Needed 120 times a year: the U-shaped tube that closes the fourth valve's slide on a tuba. Its two ends point down into rings with a 21.1 mm bore, 155 mm apart between centres, and enter them by 7 mm. Directly above each ring a sleeve 26 mm long, also of 21.1 mm bore, slips over the tube to carry a cross brace. Another tube arches overhead, so nothing may stand more than 85 mm above the U's ends. The bore must be 19.6 mm, and the player's hand pulls here.

Height settles the shape. A plain half circle over 155 mm would stand 33 + 77.5 + 10.5 = 121 mm high, well over the limit. Two quarter bends of 34 mm radius with an 87 mm straight between them stand 77.5 mm.

The legs are straight for 33 mm, exactly the ring's 7 mm and the sleeve's 26 mm, so both slide on before soldering. At 34 mm the bend is 1.6 times the tube's diameter and stretches the outside by 31%, within reach of mandrel bending in soft 70/30 brass. That allows one piece of drawn 21 × 0.7 mm tube, with no seam and no press tool for 120 pieces. The outside is silver plated.

CAD program (OpenSCAD, mm):

```openscad
// Fourth crook. Up is +y: both ends lie at y = 0, the first centred on the origin.

$fn = 96;
bend_steps = 48;  // facets along each quarter bend
eps = 0.01;

tube_d = 21;
tube_wall = 0.7;  // valve bore 19.6
fourth = [[35, 136], [0, 287]];
fourth_rise = 67;
crook_r = 34;

// Round rod along the crook, its ends lengthened by extra
module crook(width, rise, r, d, extra = 0) {
    // centre of each section and the angle of its outward side
    stations = [
        [0, -extra, 180],
        for (i = [0 : bend_steps])
            let (a = 180 - 90 * i / bend_steps)
            [r + r * cos(a), rise - r + r * sin(a), a],
        for (i = [0 : bend_steps])
            let (a = 90 - 90 * i / bend_steps)
            [width - r + r * cos(a), rise - r + r * sin(a), a],
        [width, -extra, 0]
    ];
    n = $fn;
    last = len(stations) - 1;

    points = [
        for (s = stations, j = [0 : n - 1])
            let (t = 360 * j / n, out = d / 2 * cos(t))
            [s[0] + out * cos(s[2]), s[1] + out * sin(s[2]), d / 2 * sin(t)]
    ];
    faces = [
        [for (j = [0 : n - 1]) j],
        for (i = [0 : last - 1], j = [0 : n - 1])
            let (k = (j + 1) % n)
            [i * n + j, (i + 1) * n + j, (i + 1) * n + k, i * n + k],
        [for (j = [n - 1 : -1 : 0]) last * n + j]
    ];
    polyhedron(points, faces, convexity = 6);
}

width = norm(fourth[1] - fourth[0]);

difference() {
    crook(width, fourth_rise, crook_r, tube_d);
    crook(width, fourth_rise, crook_r, tube_d - 2 * tube_wall, eps);
}
```
